Liquid R404A leaves a bottom tube of a chiller's condenser and has to reach the filter drier behind it, at up to 31 bar. Taking the condenser tube's mouth, which faces right, as datum, the drier's mouth is 7 mm to the right, 188 mm back and 8 mm up, facing forward; both have 9.7 mm bores for an 8 mm brazed lap. In between, a return bend of 9.52 mm tube links points 28 mm back and 16 mm up, and 55 mm back and level, and bulges 23 mm to the right; the fan shroud's edge reaches 4 mm to the right, the cabinet side is at 27 mm, the base's rim comes to 15 mm below the datum, and the yearly number is 1,500.

The route is short but crowded, so its shape comes from what it must miss. I use soft copper tube, 9.52 × 0.7 mm, which fits both brazed sockets directly.

- It leaves the condenser to the right and turns back 18 mm out. That clears the shroud's edge by 9 mm and the cabinet side by 4 mm.
- It then dips 9 mm. A level run would hit the return bend; the dip passes under it with nearly 3 mm to spare and stays just above the base's rim.
- Behind the shroud it steps 11 mm inwards and 17 mm up to the drier's axis.
- The last 34 mm are straight, so the tube slides squarely into the drier and the torch can get round the joint.
- Every bend has a 16 mm radius, for one tool. On the outside of a bend the wall thins to about 0.54 mm: 3.1 × 9.52 / (2 × 0.54) = 27 MPa, which soft copper carries.

The model, in FreeCAD:

```python
"""Liquid line.

X is to the right, Y back and Z up, from the floor under the middle of the cabinet's front.
The brief's datum, the condenser tube's mouth, is at (95, 52.3, 59).
"""

from math import radians, sin, tan
import FreeCAD as App
import Part
from FreeCAD import Vector

X = Vector(1, 0, 0)
Y = Vector(0, 1, 0)
FLOOR = 22
BULKHEAD_Y = 32
AIR_Z = 211
TUBE = 9.52
TUBE_WALL = 0.7
LAP = 8
TUBE_PITCH = 32
TUBES = 10
COIL_Y = 80
TUBE_END, BEND_X = 95, 113  # the condenser tube's mouth, and the line's run past the shroud
POST = BULKHEAD_Y
CLIP_T = 0.8
DRIER_D = 24
DRIER = Vector(102, 240, FLOOR + POST + CLIP_T + DRIER_D / 2)


def coil(row, k, x=0):
    """The axis of tube k, counted from below, in a row of the staggered condenser."""
    return Vector(x, COIL_Y + (row - 1) * TUBE_PITCH * sin(radians(60)), AIR_Z + (k + row % 2 / 2 - TUBES / 2 + 0.25) * TUBE_PITCH)


COIL_OUT = coil(0, 0, BEND_X)
INTO_COIL = X * (TUBE_END - LAP - BEND_X)
BEND_R = TUBE_PITCH / 2
LIQUID_LINE = [COIL_OUT + INTO_COIL, COIL_OUT, Vector(BEND_X, 95, 50), Vector(BEND_X, 165, 50), DRIER - Y * 30, DRIER + Y * LAP]


def tube(path, d, bore):
    first = path.Edges[0]
    start = first.valueAt(first.FirstParameter)
    direction = first.tangentAt(first.FirstParameter)

    def rod(diameter):
        profile = Part.Wire(Part.Circle(start, direction, diameter / 2).toShape())
        return path.makePipeShell([profile], True, False)

    return rod(d).cut(rod(bore))


def route(points, r):
    """A centre line with rounded corners."""
    edges = []
    start = points[0]
    for before, corner, after in zip(points, points[1:], points[2:]):
        back = (before - corner).normalize()
        ahead = (after - corner).normalize()
        half = back.getAngle(ahead) / 2
        setback = r / tan(half)
        bend_start = corner + back * setback
        bend_end = corner + ahead * setback
        bend_mid = corner + (back + ahead).normalize() * (r / sin(half) - r)
        edges.append(Part.LineSegment(start, bend_start).toShape())
        edges.append(Part.Arc(bend_start, bend_mid, bend_end).toShape())
        start = bend_end
    edges.append(Part.LineSegment(start, points[-1]).toShape())
    return Part.Wire(edges)


points = LIQUID_LINE
d = TUBE
r = BEND_R

result = tube(route(points, r), d, d - 2 * TUBE_WALL)
Part.show(result)
```
